- Lower limb of a caster fork on a field robot, one each side of the wheel.
- Datum: axle centre. The limb meets a vertical upper limb, 50 × 25 mm box section, at a knee 185 mm above and 86 mm ahead.
- Across the machine it fills the space from 69 to 94 mm off the wheel's midplane.
- A sleeve of 24.8 mm outside diameter crosses it at the axle and is welded in.
- A pad for a crop divider's load cell is welded outside, centred 75 mm above and 9 mm ahead of the axle.
- Loads: 1,230 N upward at the axle, and up to 200 N·m of twist when the divider hits something.
- Mud, stones, rain. 40 a year.

Twist rules out flat bar. A closed 50 × 25 × 3 box carries 200 N·m at 200,000 / (2 × 47 × 22 × 3) = 32 MPa. With its 50 mm side fore and aft it also takes the trail: 1,230 × 0.086 = 106 N·m at the knee, about 21 MPa. It is the upper limb's section too, so the joint matches all round. S235 is ample for the box itself.

From 86 mm in 185 the limb leans 25°. The knee splits that angle, so the upper end is mitred at 12.5° and both limbs meet on equal faces.

The sawn limb is 234 mm long on its centre line, of which 30 mm lies below the axle. The 25 mm hole for the sleeve then keeps 17.5 mm of metal under it and 12.5 on each side. It passes both walls, so the sleeve can be welded at both ends. The fork is painted afterwards.

The load cell's pad needs a longer seat than the limb alone can give. It is 50 mm long and 36 high, and at its height the limb's rear edge is already 7 mm ahead of the axle, so 23 mm of the pad hang behind the limb. By itself the limb would let the twist pry on the other 27 mm: 200,000 / 27 = 7.4 kN on the middle of a 3 mm wall. So a wedge of S235 fills the room under that overhang, welded to the limb's rear face and to the pad: 25 mm thick and 36 high, 15 mm deep at its foot and 32 at its head.

The pad then sits on its whole 50 mm, and the force at its ends falls to 200,000 / 50 = 4.0 kN. The wedge can even take all the twist, and spare the middle of the wall. Its two long welds to the limb are 40 mm each and run beside the limb's side walls, 22 mm apart: 200,000 / 22 = 9.1 kN on each, or 9,100 / (40 × 2) = 114 MPa with a throat of 2 mm. As the wedge is flush with both sides of the limb, the same piece serves left and right of the wheel.

CAD program (FreeCAD, mm):

```python
"""Fork shank.

The origin is the middle of the lower, square end. z runs up the limb, with the axle at z = 30, and x points forward.
"""

import math
import FreeCAD as App
import Part
from FreeCAD import Vector

SLEEVE_PLAY = 0.2
WHEEL_R = 205
FORK_W, FORK_H, FORK_WALL = 50, 25, 3
FORK_END = 30
FORK_SLEEVE_D = 24.8
KNEE_Z = 390
RAKE = 25
SHANK_L = (KNEE_Z - WHEEL_R) / math.cos(math.radians(RAKE)) + FORK_END
CELL_Z, CELL_FIXED, CELL_PAD = 280, 9, (50, 36, 8)  # the load cell's pad: its middle above the ground and ahead of the axle, and its size
WEDGE_ROOT = 1  # the weld joins the wedge this deep into the limb's rear wall


def rounded_bar(w, h, length, r):
    """A bar along z, centred on the z axis, with its long edges rounded."""
    bar = Part.makeBox(w, h, length, Vector(-w / 2, -h / 2, 0))
    return bar.makeFillet(r, [e for e in bar.Edges if abs(e.Length - length) < 1e-6])


def tube(w, h, wall, length, end):
    """A length of box section along z, with its upper end mitred by end."""
    outer = rounded_bar(w, h, length + w, wall + 1)
    inner = rounded_bar(w - 2 * wall, h - 2 * wall, length + w, 1)
    waste = Part.makeBox(3 * w, 3 * w, 2 * w, Vector(-1.5 * w, -1.5 * w, 0))
    waste.Placement = App.Placement(Vector(0, 0, length), App.Rotation(Vector(0, 1, 0), -end)) * waste.Placement
    # makeBox may keep its corner in the placement, so the mitre is applied on top of it
    return outer.cut(inner).cut(waste)


def make_fork_shank():
    """With the wedge behind it that completes the seat of the load cell's pad."""
    limb, lean = tube(FORK_W, FORK_H, FORK_WALL, SHANK_L, RAKE / 2), math.radians(RAKE)
    limb = limb.cut(Part.makeCylinder((FORK_SLEEVE_D + SLEEVE_PLAY) / 2, FORK_H + 2,
                                      Vector(0, FORK_H / 2 + 1, FORK_END), Vector(0, -1, 0)))
    rear = CELL_FIXED - CELL_PAD[0] / 2
    low, high = [CELL_Z - WHEEL_R + s * CELL_PAD[1] / 2 for s in (-1, 1)]
    root = [(z * math.tan(lean) - (FORK_W / 2 - WEDGE_ROOT) / math.cos(lean), z) for z in (low, high)]
    # the wedge is laid out level, about the axle
    level = [(rear, low), *root, (rear, high)]
    turn = App.Placement(Vector(0, 0, FORK_END), App.Rotation(Vector(0, -1, 0), RAKE))
    points = [turn.multVec(Vector(x, -FORK_H / 2, z)) for x, z in level]
    wedge = Part.Face(Part.makePolygon(points + points[:1])).extrude(Vector(0, FORK_H, 0))
    return limb.fuse(wedge).removeSplitter()


result = make_fork_shank()
Part.show(result)
```
